Under a fan-cooled mains motor, the cover has an opening 64 mm wide that lets air and drips out. We need a baffle above it, so that splashes and a 4 mm rod can't go straight up to the coil.

The cover's side walls are 97 mm apart inside. At their feet they turn in by 18 mm, outside measure, on both sides of the opening. The baffle sits 2.5 mm above these returns and is welded at its ends to a rim and an end plate, 102.5 mm apart. The hole for the cord's bushing starts 4.4 mm above the returns, so stay below that.

Air needs at least 450 mm² to get out. The inside runs at about 70 °C. One per cover, 500 covers a year.

A flat rectangle is enough: DC01 sheet, 1.5 mm thick, laser cut to 102.5 × 88 mm. Its length fills the space between rim and end plate, so both ends can be welded.

The width is the real choice. At 88 mm the sheet overlaps each return by 12 mm, so anything coming up through the opening meets metal and has to turn sideways into a 2.5 mm gap. A 4 mm rod can't follow.

The edges stop 4.5 mm short of the side walls. That is wider than the 2.5 mm gap, so the gap sets the air's path: 2 × 102.5 × 2.5 = 512 mm², above the 450 needed. Oil that lands on the sheet runs off at the sides and out the same way.

With 1.5 mm of thickness its top is 4.0 mm above the returns, 0.4 mm below the bushing's hole. A 2 mm sheet would foul it.

The part in FreeCAD (millimetres):

```python
"""Cover floor."""

import FreeCAD as App
import Part
from FreeCAD import Vector

FRAME_T = 3
COVER_T = 1.5
RIM_T = 4
PLATE_T = 5
BOX_L = 115
BOX_W = 100
SLEEVE_X = FRAME_T + PLATE_T
END_X = FRAME_T + BOX_L
RETURN_W = 18
FLOOR_LAP = 12
GASKET_ROOM = 2
RIM_X = SLEEVE_X + GASKET_ROOM

length = END_X - COVER_T - RIM_X - RIM_T
width = BOX_W - 2 * (RETURN_W - FLOOR_LAP)

floor = Part.makeBox(length, width, COVER_T, Vector(0, -width / 2, 0))

result = floor
Part.show(result)
```
